A truck's battery lid is a 2 mm steel sheet, 800 mm wide, held open by one gas strut at its right-hand edge. A stiffener must carry the lid's weight across to that side.

- The lid with its screen weighs about 12 kg.
- The strut acts on a rib whose inner face is 380 mm right of the lid's middle.
- The part lies across the lid, against the sheet's flat underside. The left side plate begins 392 mm from the middle.
- With the lid shut, the battery allows 25 mm of depth below the sheet.
- It is permanently joined and exposed to battery-bay air.
- 200 a year.

The worst case is a lid held only by the rib. Then 12 kg, or 118 N, acts on average 380 mm away and bends the stiffener with 45 N m.

A 12 × 12 mm square bar has a modulus of 288 mm³, so it would see 155 MPa on its own. S235 carries that, and the sheet and hinges share the load in practice. The bar uses about half the depth available.

It is 760 mm long: it starts at the rib's inner face and ends 380 mm left of the middle, 12 mm short of the side plate. Square stock lies flat against the sheet for welding and needs only two saw cuts. It is welded to the lid and coated with it.

The model, in FreeCAD:

```python
"""Lid bar. z runs along it, from its left end 380 mm left of the lid's middle to the rib."""

import FreeCAD as App
import Part
from FreeCAD import Vector

RIB_T = 10
RIB_Y = 390
LID_BAR = 12


def make_lid_bar():
    return Part.makeBox(LID_BAR, LID_BAR, 2 * (RIB_Y - RIB_T), Vector(-LID_BAR / 2, -LID_BAR / 2, 0))


result = make_lid_bar()
Part.show(result)
```
